A linear stage has a groove along each long side of its aluminium body. A green strip fills it and shows the colour of the product range.

- Groove: dovetail, 10 mm wide at the mouth, 14 mm at the back, 3 mm deep, 400 mm long, open at both ends until the end plates close it
- The strip must go in by hand from one end, stay in without glue, and not stand out of the body's side
- No load; dry workshop, 5 to 40 °C
- Longer bodies will follow with the same groove
- 1,000 a year

The groove already holds anything wider than its mouth, so the strip is a plain dovetail with no clips. It is extruded in green PVC: the colour goes right through, and one die serves every body length.

The section is 2.6 mm thick in a 3 mm groove, so the face lies 0.4 mm below the body's side. The back is 13.6 mm wide, which leaves 0.2 mm a side for sliding in by hand. The corners are rounded 0.4 mm.

PVC grows more than aluminium. From 20 to 40 °C the difference is about 400 × 20 × 47 × 10⁻⁶ = 0.4 mm. The strip is cut to 399 mm, so it cannot press against the end plates and bow out.

The model, in OpenSCAD:

```openscad
// Side strip.

$fn = 96;

EDGE = 0.4;  // broken edges and extruded corners
BASE_L = 400;
STRIP_W = 10;
// a dovetail
STRIP_DEPTH = 3;
STRIP_UNDERCUT = 2;
STRIP_T = 2.6;
STRIP_PLAY = 0.2;
STRIP_L = BASE_L - 1;  // the plastic has room to grow

// The side strip's section: thickness from its back, height from its middle.
module strip_outline() {
    back = STRIP_W / 2 + STRIP_UNDERCUT - STRIP_PLAY;
    front = back - STRIP_UNDERCUT * STRIP_T / STRIP_DEPTH;
    offset(r = EDGE)
        offset(delta = -EDGE)
            polygon([[0, -back], [STRIP_T, -front], [STRIP_T, front], [0, back]]);
}

module strip() {
    rotate([90, 0, 90])
        linear_extrude(height = STRIP_L, center = true)
            strip_outline();
}

strip();
```
